- Hand crank of a hose reel on a pump cart. 150 a year.
- Datum: the reel shaft's axis.
- The shaft's end is 16 mm in diameter with two flats 12 mm apart. It stands 7.7 mm out from a shoulder, and an M6 screw with an 18 mm washer goes into its face.
- A turning grip, 20 mm thick and 80 mm long, runs on a shoulder screw with an M8 thread.
- A brake knob beside the crank comes to 154 mm from the axis; everything must swing inside that.
- The hose can ask for 5 N m. Allow for a hand pushing with 100 N.
- Outdoors, wet.

To give 5 N m with an easy hand, the grip sits 120 mm out: 42 N is enough. With rounded ends of 15 mm radius the crank sweeps 135 mm and clears the brake knob by 19 mm.

A flat bar shape needs no bend or weld, so it is laser cut from 8 mm S235 plate, 30 mm wide. The thickness serves three things:

- It is 0.3 mm more than the shaft's stub, so the washer clamps the plate and not the shaft.
- It gives the M8 thread a full diameter of depth.
- At 100 N the torque is 12 N m, which presses the flats with about 80 MPa at their edges; half the thickness would double that.

The hub hole copies the shaft with 0.2 mm of play: 16.2 mm round, 12.2 mm across flats. The plate is tumbled to take off the sharp edges and zinc plated against the wet.

The part in FreeCAD (millimetres):

```python
"""Crank."""

import math

import FreeCAD as App
import Part
from FreeCAD import Vector

STUB_D = 16
STUB_FLATS = 12
CRANK_R = 120
CRANK_T = 8
CRANK_W = 30


def prism(edges, height):
    return Part.Face(Part.Wire(edges)).extrude(Vector(0, 0, height))


w = CRANK_W / 2
crank = prism([
    Part.LineSegment(Vector(0, -w, 0), Vector(CRANK_R, -w, 0)).toShape(),
    Part.Arc(Vector(CRANK_R, -w, 0), Vector(CRANK_R + w, 0, 0), Vector(CRANK_R, w, 0)).toShape(),
    Part.LineSegment(Vector(CRANK_R, w, 0), Vector(0, w, 0)).toShape(),
    Part.Arc(Vector(0, w, 0), Vector(-w, 0, 0), Vector(0, -w, 0)).toShape(),
], CRANK_T)

r = STUB_D / 2 + 0.1
y = (STUB_FLATS + 0.2) / 2
x = math.sqrt(r**2 - y**2)
stub_hole = prism([
    Part.LineSegment(Vector(-x, -y, 0), Vector(x, -y, 0)).toShape(),
    Part.Arc(Vector(x, -y, 0), Vector(r, 0, 0), Vector(x, y, 0)).toShape(),
    Part.LineSegment(Vector(x, y, 0), Vector(-x, y, 0)).toShape(),
    Part.Arc(Vector(-x, y, 0), Vector(-r, 0, 0), Vector(-x, -y, 0)).toShape(),
], CRANK_T)

crank = crank.cut(stub_hole)
crank = crank.cut(Part.makeCylinder(8 / 2, CRANK_T, Vector(CRANK_R, 0, 0)))

result = crank
Part.show(result)
```
